The right thigh of a walking robot is an open frame that holds two drives, and this plate closes its outer side and carries the outer ends of the hip and knee axles. With the hip axis as origin, x forward and y up, the knee axis is at (0, -440); at both, a needle bearing 26 mm across and 12 mm wide starts flush with the plate's inner face and takes up to about 6 kN along the thigh. The frame's rim, 8 mm wide, follows arcs of 67 mm radius about (-4, -127) and (4, -272), and a 16 mm post at (-10, -390.5) also meets the plate; both can be drilled and tapped. A round cap is screwed over the knee bearing with three M3 on a 42 mm circle; the robot works outdoors in dry weather, and 50 plates are needed a year.

Both axles need support on each side of the joint, so this is a structural plate and not a cover. It is milled from 7075-T6.

The plate is 8 mm thick. At hip and knee a boss 34 mm across stands 4 mm proud outside, so that each bearing is held over its whole 12 mm. The pressure in the seat is then 6 kN / (26 × 12 mm), about 19 MPa. The seats are 0.03 mm under size for a press fit.

Between the axles the outline follows the frame. Pockets 5 mm deep, cut from the inner side, leave a 3 mm skin; round the two bulges a border 11 mm wide keeps its full thickness where it lies on the rim. Between the bulges the pocket's hollow arc, of 71 mm radius about (-104.3, -205.3), runs parallel to the plate's rear edge and carries the 11 mm border through. With an arc of 72 mm about (-118, -206) the pocket would run out through that edge for about 45 mm, and the 3 mm skin there would stand 5 mm clear of the rim.

Eight M4 screws clamp the plate, one of them into the post. Three 3.5 mm spring pins fix its position, so the bearings line up again after the thigh has been opened.

CAD program (CadQuery, mm):

```python
"""Right thigh plate."""

import math
import cadquery as cq

THIGH = 440
LEAD = 0.5
PRESS = 0.03
CLEAR = {2.5: 2.9, 3: 3.4, 4: 4.5, 5: 5.5, 6: 6.6}  # ISO 273 medium
SPRING_PIN = 3.5


def polar(radius, angle, centre=(0, 0)):
    return (centre[0] + radius * math.cos(math.radians(angle)), centre[1] + radius * math.sin(math.radians(angle)))


def bolt_circle(pcd, count, start=0, centre=(0, 0)):
    return [polar(pcd / 2, start + 360 * k / count, centre) for k in range(count)]


AXLE_BEARING = (20, 26, 12)
PIVOT_BOSS = 34
HUB_HALF, WASHER, PLATE = 18, 1, 8
CHEEK_IN = HUB_HALF + WASHER
CHEEK_OUT = CHEEK_IN + PLATE
BOSS_OUT = CHEEK_IN + AXLE_BEARING[2]
PIVOT_CAP_PCD = 42
HIP_DRIVE_AT, KNEE_DRIVE_AT, THIGH_BULGE, THIGH_WALL = (-4, -127), (4, -272), 67, 8
HIP_LUG, KNEE_LUG = 26, 28
KNEE_STOP_AT = (-10, -390.5)
THIGH_SCREWS = [polar(THIGH_BULGE - THIGH_WALL / 2, angle, centre) for centre, angles in ((HIP_DRIVE_AT, (140, 205)), (KNEE_DRIVE_AT, (165, 225))) for angle in angles] + [(63.5, -208), (65, -300), (60, -368), KNEE_STOP_AT]
THIGH_PINS = [polar(THIGH_BULGE - THIGH_WALL / 2, angle, centre) for centre, angle in ((HIP_DRIVE_AT, 172), (KNEE_DRIVE_AT, 195))] + [(63.5, -320)]


def outline(*circles):
    """Arcs (x, y, radius) joined by tangents, anticlockwise; a negative radius is a hollow."""
    tangents = []
    for (x0, y0, r0), (x1, y1, r1) in zip(circles, circles[1:] + circles[:1]):
        normal = math.degrees(math.atan2(y1 - y0, x1 - x0) - math.acos((r0 - r1) / math.hypot(x1 - x0, y1 - y0)))
        tangents.append((polar(r0, normal, (x0, y0)), polar(r1, normal, (x1, y1)), normal))
    sketch = cq.Workplane("XY", origin=(0, 0, CHEEK_IN)).moveTo(*tangents[-1][1])
    for k, (x, y, r) in enumerate(circles):
        before, (leave, onward, after) = tangents[k - 1][2], tangents[k]
        turn = (after - before) % 360 if r > 0 else -((before - after) % 360)
        sketch = sketch.threePointArc(polar(r, before + turn / 2, (x, y)), leave).lineTo(*onward)
    return sketch.close()


def hollow(a, b, radius):
    """The hollow arc that leads from arc a to arc b of an outline."""
    span, near, far = math.dist(a[:2], b[:2]), a[2] + radius + 0.2, b[2] + radius + 0.2
    angle = math.atan2(b[1] - a[1], b[0] - a[0]) - math.acos((span ** 2 + near ** 2 - far ** 2) / (2 * span * near))
    return (*polar(near, math.degrees(angle), a), -radius)


def thigh_outline():
    hip, knee = (0, 0, HIP_LUG), (0, -THIGH, KNEE_LUG)
    upper, lower = (*HIP_DRIVE_AT, THIGH_BULGE), (*KNEE_DRIVE_AT, THIGH_BULGE)
    return outline(hip, (-46, -42, -22), upper, hollow(upper, lower, 60), lower, (-42, -352, -20), (-62, -385, -40), knee, (2, -372, 62), lower, upper, (62, -40, -40))


PIVOTS = [(0, 0), (0, -THIGH)]
top = cq.Workplane("XY", origin=(0, 0, BOSS_OUT))

plate = thigh_outline().extrude(PLATE)
# lightening, inside a border 11 wide
plate = plate.cut(outline((*HIP_DRIVE_AT, THIGH_BULGE - 11), (-104.3, -205.3, -71), (*KNEE_DRIVE_AT, THIGH_BULGE - 11)).extrude(PLATE - 3))
plate = plate.cut(outline((28, -358, 22), (21, -386, 20)).extrude(PLATE - 3))

# The bosses hold the needle cups of hip and knee over their whole width.
plate = plate.union(top.pushPoints(PIVOTS).circle(PIVOT_BOSS / 2).extrude(CHEEK_OUT - BOSS_OUT))
plate = plate.copyWorkplane(top).pushPoints(PIVOTS).hole(AXLE_BEARING[1] - PRESS)
plate = plate.faces(">Z").edges(cq.selectors.RadiusNthSelector(0)).chamfer(LEAD)

result = (
    plate
    .copyWorkplane(top).pushPoints(bolt_circle(PIVOT_CAP_PCD, 3, 0, (0, -THIGH))).hole(3)
    .copyWorkplane(top).pushPoints(THIGH_SCREWS).hole(CLEAR[4])
    .copyWorkplane(top).pushPoints(THIGH_PINS).hole(SPRING_PIN)
)
```
